The rear end of each 12 mm cylinder bore in an air slide needs a plug. There are two bores, hence 12,000 plugs a year. It never moves and carries nothing but air pressure.

Measured inward from the body's rear face:
- the bore is 14 mm wide to 3.7 mm deep, then narrows by a 20° ramp to 13 mm;
- at 9.3 mm deep a shoulder leads into the 12 mm bore;
- a 14 mm circlip holds the plug, its inner face at 2.3 mm.

The seal is an O-ring, 10.5 × 1.5 mm, and the plug goes in with it already fitted. The working pressure is 0.7 MPa and the proof pressure 1.05 MPa. A little end play is acceptable, but the circlip must always find room to snap in. Cost matters more than looks, since the plug is hardly seen.

Proof pressure pushes with only 1.05 × 133 mm² = 139 N, which plastic can carry, and 12,000 a year pay for a mould. The cap is therefore acetal, and the O-ring groove comes straight from two slides in the mould with no turning.

It is 6.7 mm long. Between circlip and shoulder there are 7 mm, so 0.3 mm is left for the circlip to snap in. Air then holds the cap outward. A rim 13.85 mm across and 1 mm thick spreads that force on the circlip.

The body is 12.85 mm across in the 13 mm seat. The groove's floor is 10.6 mm, which squeezes the 1.5 mm cord to 1.2 mm.

A solid plug would sink and warp as it cools, so the outer face is cored out, 7.4 mm wide with 1° of draft. That leaves a floor of 1.8 mm and about 1.7 mm of wall behind the groove. The floor sees about 0.75 × 1.05 × (3.6 / 1.8)² = 3 MPa at proof.

CAD program (FreeCAD, mm):

```python
"""Head cap. Origin: its outer face, which is cored out."""

import math
import FreeCAD as App
import Part
from FreeCAD import Vector

LEAD_IN = 0.3
ROOT_R = 0.4  # inside corners of mouldings
REAR_SEAT = 9.3
CLIP_EDGE = 1.3
CLIP_T = 1
CLIP_FACE = CLIP_EDGE + CLIP_T
SEAT_PLAY = 0.3  # air holds the cap against its circlip, so far off the shoulder
RING_GROOVE_D = 10.6
RING_GROOVE_W = 2
RING_LAND = 1.4
CAP_D, CAP_L, CAP_CORE_D, CAP_FLOOR, CAP_DRAFT = 12.85, REAR_SEAT - SEAT_PLAY - CLIP_FACE, 7.4, 1.8, 1
CAP_RIM_D, CAP_RIM = 13.85, 1  # bears on the circlip


def half_section(points):
    """The (radius, z) outline of a round piece."""
    corners = [Vector(x, 0, z) for x, z in points]
    return Part.Face(Part.makePolygon(corners + corners[:1]))


def ring_groove(r, end):
    """The corners of an O-ring groove that lies one land above z = end."""
    return [(r, end + RING_LAND + RING_GROOVE_W), (RING_GROOVE_D / 2, end + RING_LAND + RING_GROOVE_W), (RING_GROOVE_D / 2, end + RING_LAND), (r, end + RING_LAND)]


rim, r, core, depth = CAP_RIM_D / 2, CAP_D / 2, CAP_CORE_D / 2, CAP_L - CAP_FLOOR
cap = half_section([(0, -depth), (core - depth * math.tan(math.radians(CAP_DRAFT)), -depth), (core, 0), (rim, 0), (rim, -CAP_RIM), (r, -CAP_RIM),
                    *ring_groove(r, -CAP_L), (r, 0.1 - CAP_L), (r - 0.1, -CAP_L), (0, -CAP_L)]).revolve(Vector(0, 0, 0), Vector(0, 0, 1), 360)
cap = cap.makeFillet(ROOT_R, [edge for edge in cap.Edges if not edge.Degenerated and isinstance(edge.Curve, Part.Circle)
                              and edge.Curve.Radius < r - LEAD_IN and edge.Curve.Center.z < -CAP_FLOOR])

result = cap
Part.show(result)
```
